Hold the gear motor of a crawler's camera lift on the frame of its worm drive. Measured from the motor's axis, with z = 0 at its front face and positive toward the gears, the motor has a 22 mm boss and four M3 threads on a 28 mm circle at 45 degrees; the frame's face is at z 5, 64 mm wide with a gap of 38 in its middle for the gears, from 27 to 19 below the axis, with M3 threads 23 below and 25.5 to each side. A gear of 34 mm tip diameter turns on the motor's shaft from z 6, in mesh with another 32 below. The housing leaves 22 to each side and above the axis, and a wider space only from 19 below downward. The motor gives up to 2.5 N m, so the teeth push with 156 N, in dry gas; 200 a year.

The space between motor and frame is 5 mm, so this is a 5 mm plate, milled from 6061-T6 and tumbled. It stays bare because it lives in dry gas.

The housing decides the outline. A foot 64 wide covers the frame's face, and above it an upright 38 wide rises into the narrow room, to 18 above the axis. The foot's top stays 0.5 below the housing's underside.

A 22.1 mm bore centres the motor. Its four screws are countersunk from the gear's side, because the gear turns only 1 mm away and its teeth sweep over the heads. The two frame holes are 3.4 mm for M3. Their play lets the gears' centre distance be set before the screws are tightened. The teeth push 16 mm below the axis, only 7 from the line of the two screws, which share the 156 N and see less than 100 N each.

The model, in CadQuery:

```python
"""Lift motor plate. z runs from the motor's face toward the gears; y is the height above the ground under the crawler, with the motor's axis at y = 113.
FRAME_Y, WORM_Z, LIFT_MOTOR_Z and the y and z in the lists of holes are named after the crawler's own axes: y across, z up."""

from math import cos, radians, sin
import cadquery as cq

SIDES = (-1, 1)
CLEAR = {2: 2.2, 2.5: 2.7, 3: 3.4, 4: 4.5, 5: 5.5, 6: 6.6, 8: 8.5}
SUNK_HEAD = 2.24  # ISO 10642: head over thread diameter
LEAD_IN = 0.5
HULL_TOP = 94
MOTOR_BOSS = 22
MOTOR_PCD = 28
MOTOR_HOLES = [(MOTOR_PCD / 2 * cos(radians(a)), MOTOR_PCD / 2 * sin(radians(a))) for a in (45, 135, 225, 315)]
LINK_FOOT = (46, 111)
WORM_M = 1.5
WORM_D = 18
WORM_WHEEL_Z = 28
WORM_CENTRES = (WORM_D + WORM_M * WORM_WHEEL_Z) / 2
WORM_Z = LINK_FOOT[1] - WORM_CENTRES
LIFT_GEAR_M = 1
LIFT_GEAR_Z = 32
LIFT_MOTOR_Z = WORM_Z + LIFT_GEAR_M * LIFT_GEAR_Z
PLATE_T = 5
FRAME_Y = 32
FRAME_FLANGE = 86
PLATE_SCREWS = [(s * 25.5, 90) for s in SIDES]

half = [(FRAME_Y, FRAME_FLANGE), (FRAME_Y, HULL_TOP - 0.5), (19, HULL_TOP - 0.5), (19, LIFT_MOTOR_Z + 18)]
inner_corners = cq.selectors.BoxSelector((-20, HULL_TOP - 1, 0), (20, HULL_TOP, PLATE_T))

plate = (
    cq.Workplane("XY")
    .polyline(half + [(-x, y) for x, y in reversed(half)])
    .close()
    .extrude(PLATE_T)
    .edges(inner_corners)
    .fillet(2.5)
    .edges("|Z and >Y")
    .fillet(8)
    .edges("|Z and (<X or >X)")
    .fillet(1)
)

# motor boss, with a lead-in on the motor's side
plate = (
    plate.faces(">Z")
    .workplane(origin=(0, LIFT_MOTOR_Z, PLATE_T))
    .hole(MOTOR_BOSS + 0.1)
    .faces("<Z")
    .edges(cq.selectors.RadiusNthSelector(-1))
    .chamfer(LEAD_IN)
)

# motor screws, countersunk
plate = (
    plate.faces(">Z")
    .workplane(origin=(0, LIFT_MOTOR_Z, PLATE_T))
    .pushPoints(MOTOR_HOLES)
    .cskHole(CLEAR[3], 3 * SUNK_HEAD, 90)
)

# plate screws
plate = (
    plate.faces(">Z")
    .workplane(origin=(0, 0, PLATE_T))
    .pushPoints(PLATE_SCREWS)
    .hole(CLEAR[3])
)

result = plate
```
